Behind the washing bay of a bench instrument, this panel roofs the electronics and carries the screen. Datum: x from the middle, y from the panel's front edge, z from its underside, in mm.

- Side housings: inner faces at x ±207, flush on top at z 4. Each has a groove 3.2 deep from z 0 to 2.1, along the whole side.
- Bay wall: a flange under the first 24 mm, with M4 nuts at x ±122/±152, y 15. The lid's hinges sit on top there and share those screws. The lid weighs about 0.6 kg.
- Rear panel: a flange under the last 13 mm, ending at y 206.
- Screen housing: 182 x 163, corners of radius 5, middle at x 91, y 117.5. Its display, 153 x 118, slopes and hangs down through the panel.

Expect wiping with wet cloths. Yearly need: 400.

The panel joins two side housings and a screen housing into one hood, so it should bond well and locate all three. ABS does that, routed from sheet and painted.

It is 414 x 206 and 4 thick, flush with the sides. Along each side the lower 2 mm runs on by 3 mm as a tongue. In the grooves the tongues set the height and give the glue a lap where a plain edge would be a butt joint.

The screen housing stands in a recess 2 deep with 0.1 of play all round, so it needs no jig. Inside it a window of 163 x 132 lets the sloping display through. What remains is a glue ledge 2 thick, 9.6 wide at the sides and 15.6 at front and rear.

The four hinge holes are 5 mm for M4, to allow for the folded wall below. The hinge screws clamp through to the steel flange, so the lid's weight doesn't hang on plastic threads.

CAD program (FreeCAD, mm):

```python
"""Top panel."""

import FreeCAD as App
import Part
from FreeCAD import Vector

LOOSE = 5  # for M4 screws that join bent, bonded or acrylic pieces
WIDTH = 448
DEPTH = 382
GAP = 0.2
CHEEK_T = 17
TONGUE = (3, 2)
INSIDE = WIDTH / 2 - CHEEK_T  # half the width between the side housings
BAY_Y = 176
TOP_T = 4
BEZEL_AT = (91, 212)
BEZEL_SIZE = (182, 163)
BEZEL_SINK = 2
BEZEL_R = 5
MODULE = (153, 118, 11)
HINGE_X = 137
HINGE_HOLES = 30
HINGE_SCREW_X = [side * HINGE_X + half * HINGE_HOLES / 2 for side in (-1, 1) for half in (-1, 1)]
HINGE_SCREW_Y = BAY_Y + HINGE_HOLES / 2


def rounded_box(centre, width, depth, height, radius, z):
    corner = Vector(centre[0] - width / 2, centre[1] - depth / 2, z)
    box = Part.makeBox(width, depth, height, corner)
    upright = [e for e in box.Edges if e.BoundBox.ZLength > height / 2]
    return box.makeFillet(radius, upright)


middle = (BEZEL_AT[0], BEZEL_AT[1] - BAY_Y + BEZEL_SIZE[1] / 2)
panel = Part.makeBox(2 * INSIDE, DEPTH - BAY_Y, TOP_T, Vector(-INSIDE, 0, 0))
tongues = Part.makeBox(2 * (INSIDE + TONGUE[0]), DEPTH - BAY_Y, TONGUE[1], Vector(-INSIDE - TONGUE[0], 0, 0))
panel = panel.fuse(tongues).removeSplitter()
panel = panel.cut(
    rounded_box(middle, BEZEL_SIZE[0] + GAP, BEZEL_SIZE[1] + GAP, BEZEL_SINK, BEZEL_R + GAP / 2, TOP_T - BEZEL_SINK)
)
panel = panel.cut(rounded_box(middle, MODULE[0] + 10, MODULE[1] + 14, TOP_T, 6, 0))
for x in HINGE_SCREW_X:
    panel = panel.cut(Part.makeCylinder(LOOSE / 2, TOP_T, Vector(x, HINGE_SCREW_Y - BAY_Y, 0)))

result = panel.removeSplitter()
Part.show(result)
```
